The lower edge of a rotor's guard ring has to join two thin aluminium skins and hold them round, because blade tips pass 25 mm inside. Sixteen edges are needed a year. From the rotor axis and the ring's lowest level: the inner skin is a cylinder whose back lies at a radius of 825.6 mm; the outer skin is a cone, 845 mm in radius at level 0 and widening by 0.76 mm for each mm of height, 0.61 mm thick, which starts at level 3. Plywood ribs between the skins begin at level 16. Both skins are bonded on. The whole ring weighs about 9 kg and feels 7.4 g in a hard landing; rain and painted finish apply.

Two skins at different angles need a channel with one upright leg and one leaning leg. Folding such flanges on a curved strip would wrinkle one and stretch the other. An extruded section has them already, and rolling it to this radius strains it by only about 15/835 = 1.8% at the outer leg's rim, which 6063-T6 stands. Sixteen hoops use some 84 m of section, from one simple die.

The walls are 1 mm, so a hoop weighs about 0.5 kg. The inner leg is 14 mm high and lies behind the cylinder; it stops 2 mm short of the ribs. The outer leg follows the cone and ends at level 8, which gives the skirt a bonding land of several millimetres. Corners have 4 mm inside radii. The skins' cut edges stay exposed beside the lip and have to be deburred.

Without a drain, rain that gets in between the skins would stand in the channel against both bonds, and could freeze there. The ring leans by 3.4°, so the water gathers in one place: 24° from the point nearest the craft's centre plane, to one side of it in half of the rings and to the other side in the rest. The floor has three 6 mm holes on a radius of 836 mm at each of these two places, one in the middle and one about 100 mm to either side, so that one hoop drains in every ring. They are drilled after welding and before painting. The weld lies farthest from the centre plane, well clear of the holes, and shows how the hoop has to be turned when it is bonded in.

The hoop's ends are butt-welded. A closed ring keeps both thin skins circular, which three separate pieces couldn't do without splices.

The part in build123d (millimetres):

```python
"""Ring lip. The lower edge: a hoop of extruded section, to which liner and skirt are bonded. Its butt is welded, and drawn whole"""

from math import hypot, radians, tan
from build123d import *

RING_R = 1010
LIP_R = 845
BORE_R = 825
CREASE_Z = 217
RING_SHEET = 0.61
GLUE = 0.05
LIP_BEND_R = 4
LIP_T = 1
LIP_RIM_Z = 14
LIP_CONE_Z = 8
LIP_DRAIN_D = 6
LIP_DRAIN_R = 836
LIP_DRAIN_ANGLES = (149, 156, 163)  # from x, which points away from the craft's centre plane; the weld lies on x


def bent_line(points, radii):
    """Straights between the corners, with a radius at each inner one."""
    points = [Vector(p) for p in points]
    edges, last = [], points[0]
    for before, corner, after, r in zip(points, points[1:], points[2:], radii):
        into, out = (corner - before).normalized(), (after - corner).normalized()
        reach = r * tan(radians(into.get_angle(out) / 2))
        start, end = corner - into * reach, corner + out * reach
        edges += [Edge.make_line(last, start), Edge.make_tangent_arc(start, into, end)]
        last = end
    return edges + [Edge.make_line(last, points[-1])]


def strip(points, radii, t):
    """The section of a bent sheet: it lies t thick to the right of the line."""
    points = [Vector(p) for p in points]
    ways = [(b - a).normalized() for a, b in zip(points, points[1:])]
    rights = [Vector(w.Y, -w.X) for w in ways]
    mitres = [rights[0], *((a + b) / (1 + a.dot(b)) for a, b in zip(rights, rights[1:])), rights[-1]]
    other = [p + m * t for p, m in zip(points, mitres)]
    wider = [r + (t if a.cross(b).Z > 0 else -t) for r, a, b in zip(radii, ways, ways[1:])]
    ends = [Edge.make_line(points[k], other[k]) for k in (0, -1)]
    face = Face(Wire(bent_line(points, radii) + bent_line(other, wider) + ends))
    return Sketch([face if face.normal_at().Z > 0 else -face])


SLOPE = (RING_R - LIP_R) / CREASE_Z
SLANT = hypot(1, SLOPE)
LINER_BACK = BORE_R + RING_SHEET + GLUE


def cone_r(z, depth=0):
    """The skirt's radius at that height, so deep under its outside."""
    return LIP_R + SLOPE * z - depth * SLANT


LIP_DEPTH = RING_SHEET + GLUE + LIP_T
LIP_LINE = [(LINER_BACK + LIP_T, LIP_RIM_Z), (LINER_BACK + LIP_T, LIP_T), (cone_r(LIP_T, LIP_DEPTH), LIP_T), (cone_r(LIP_CONE_Z, LIP_DEPTH), LIP_CONE_Z)], [LIP_BEND_R] * 2

with BuildPart() as p:
    with BuildSketch(Plane.XZ):
        add(strip(*LIP_LINE, LIP_T))
    revolve()
    # The ring's lowest place is at 156 or at -156, depending on its hand; one hoop serves both
    with Locations(*(Rot(0, 0, side * angle) * Pos(LIP_DRAIN_R, 0, 0) for side in (1, -1) for angle in LIP_DRAIN_ANGLES)):
        Hole(LIP_DRAIN_D / 2)

result = p.part
```
